Pairs of thin links run through each finger of a robot hand. They are pressed onto the ends of a common pin and must stay parallel.

- Pin: 2 mm, hardened.
- The links' inner faces are to be 4 mm apart.
- The links are 0.8 mm thick and bend easily. Pressing one on takes up to 500 N, and something must back it.
- At the knuckle, a return spring hooks round the same place. The hook is 2.8 mm inside and pulls with up to 7 N, moving a little at each bend.
- 4,000 a year.

A plain sleeve on the pin does all of this: it sets the gap, backs the links in the press and gives the spring's hook a seat.

Its length is the gap, 4 mm. The bore is 2.05 mm, so it slips over the pin. The hook limits the outside to less than 2.8 mm; I take 2.7 mm, which leaves a wall of about 0.3 mm.

That thin wall has to stand the press: 500 N on 2.4 mm² is about 205 MPa. C45 steel carries it, where soft aluminium or plastic would shorten and let the links close in. It also resists the rubbing of the hook.

The sleeve is turned from bar and blackened against rust.

The model, in CadQuery:

```python
"""Link spacer."""

import cadquery as cq

PIN_RUN_D = 2.05
LINK_GAP = 4
SPACER_D = 2.7

bore = PIN_RUN_D
outside = SPACER_D

result = cq.Workplane("XY").circle(outside / 2).circle(bore / 2).extrude(LINK_GAP)
```
